Covers the shoulder joint of a hand-moved camera arm and closes the cable pocket behind it.
- Datum: joint's pivot, x rearward, z up, mm.
- Shoulder block below: top at z -24, from x -25 to 137, 72 wide; sides should be flush. Its pocket is open on top from x 59 to 133. Two M3 threads at x 131, 29 either side.
- Link: 50 wide, swings from 10° back to 85° forward of upright. Raised, its rear wall's end comes down to z 0 at x 41 to 44; a finger there needs 25 free below it.
- Friction packs on the link's sides reach 32 from the middle, up to 17 above the pivot.
- Fork plates' heel: top at z -14, back to x 52.
- Load: a bump from a hand. Wiped with disinfectant.
- 100 a year.

At 100 a year, a shape with cheeks, sill and lid in one piece is cheapest without a tool, so it is sintered in PA12 and painted.

Two cheeks with 2.5 mm walls stand flush with the block and rise to 30 mm above the pivot. Inside they are 67 mm apart, which clears the friction packs by 1.5 mm on each side. Between them a slot of 52 mm leaves the link 1 mm a side, and it is open at the front and top for the whole swing.

The rear is open too, down to a 2 mm sill just over the fork's heel. With its rear wall as long as the brief has it, the raised link stops 12 mm above that sill. A finger needs 25 mm (ISO 13854), so that gap is 13 mm short and can crush one. The sill cannot go lower, for the heel lies right under it. The link's designer is therefore asked to cut back the lower end of the rear wall, with the edges of the side walls next to it, by 14 mm, which leaves nearly 26 mm. The 6 mm then open between that wall and the round of the fork plates are too narrow for a finger. But with the link lowered to 85° the cut also bares a hole between the two plates, about 14 mm square, which takes a fingertip and shuts on it as the link rises. So a lip of soft rubber, 3 mm thick, is to be bonded to the outside of the wall and reach as far as the metal did: it covers the hole, and bends aside for a finger on the sill. Until the link has both, the arm must not be used.

Behind the sill the cover runs on as a flat lid, 3 mm thick, over the cable pocket. Four countersunk M3 screws hold it, two at its far end and two close behind the cheeks, so the cables can be reached without touching the joint. The far pair alone is too far back to hold the cheeks down: a bump of 20 N on the cheeks' upper front puts 1050 N mm into the 74 mm of flat lid (162 mm⁴, 1700 MPa), which bends by 16° and lets the front rise about 30 mm. The front pair, at x 63, 29 either side, leaves only 6 mm of lid to bend, by 1.3°, and the front rises about 2 mm. The block's designer is asked for two more M3 threads there, like those at the far end; they stay 2 mm clear of the pocket.

The part in CadQuery (millimetres):

```python
"""Shoulder cover."""

import cadquery as cq

SHELL_T = 2.5
LINK_W = 50
DRUM_R = 40
KNUCKLE_W = 72
SHOULDER_X, SHOULDER_Z, SHOULDER_PIVOT = (-372, -210), (1190, 1258), (-347, 1282)
SHOULDER_COVER_X, SHOULDER_COVER_TOP = -290, 1312
LID_SCREWS = [(x, y) for x in (-284, -216) for y in (-29, 29)]  # the pair close behind the cheeks keeps them down
SHOULDER_HEEL, SILL_T = (52, 10), 2  # reach and height of the fork plates' heel; the cover's sill over it stays nearly 26 under the raised link's wall, once that is cut back by 14
CLEAR = {2: 2.4, 3: 3.4, 4: 4.5, 5: 5.5, 6: 6.6, 8: 9, 10: 11}


def block(x, y, z):
    """A box between limits."""
    return cq.Workplane("XY", origin=(x[0], y[0], z[0])).box(x[1] - x[0], y[1] - y[0], z[1] - z[0], centered=False)


def knuckle_cover(x, z, slots, edge=4):
    """A hood that is open below, with slots (x, z) of the link's width where the links swing."""
    y, slot, roof = KNUCKLE_W / 2, LINK_W / 2 + 1, 3
    hood = block(x, (-y, y), z).edges("|Z or >Z").fillet(edge)
    inside = (
        block((x[0] + SHELL_T, x[1] - SHELL_T), (SHELL_T - y, y - SHELL_T), (z[0], z[1] - roof))
        .edges("|Z or >Z")
        .fillet(edge - roof)
    )
    hood = hood.cut(inside)
    for slot_x, slot_z in slots:
        hood = hood.cut(block(slot_x, (-slot, slot), slot_z))
    return hood


def make_shoulder_cover():
    """Stands on the shoulder block's top, which is z = 0; the joint's pivot lies at x -347, z 24. Its tail is the lid of the block. Behind the link it is open down to a sill."""
    (x0, x1), high, y, sill = SHOULDER_X, SHOULDER_COVER_TOP - SHOULDER_Z[1], KNUCKLE_W / 2, SHOULDER_HEEL[1] + 0.2
    hood = knuckle_cover(
        (x0, SHOULDER_COVER_X),
        (0, high),
        [((x0, SHOULDER_COVER_X - 5), (0, high)), ((x0, SHOULDER_COVER_X), (sill + SILL_T, high))],
    )
    ledge = block((SHOULDER_PIVOT[0] + DRUM_R + 2, SHOULDER_COVER_X - 2), (2 - y, y - 2), (sill, sill + SILL_T))
    lid = block((SHOULDER_COVER_X - 2, x1), (-y, y), (0, 3)).edges("|Z and >X").fillet(4)
    return (
        hood.union(ledge)
        .union(lid)
        .copyWorkplane(cq.Workplane("XY", origin=(0, 0, 3)))
        .pushPoints(LID_SCREWS)
        .cskHole(CLEAR[3], 2 * 1.12 * 3, 90)  # ISO 10642 screws
    )


result = make_shoulder_cover()
```
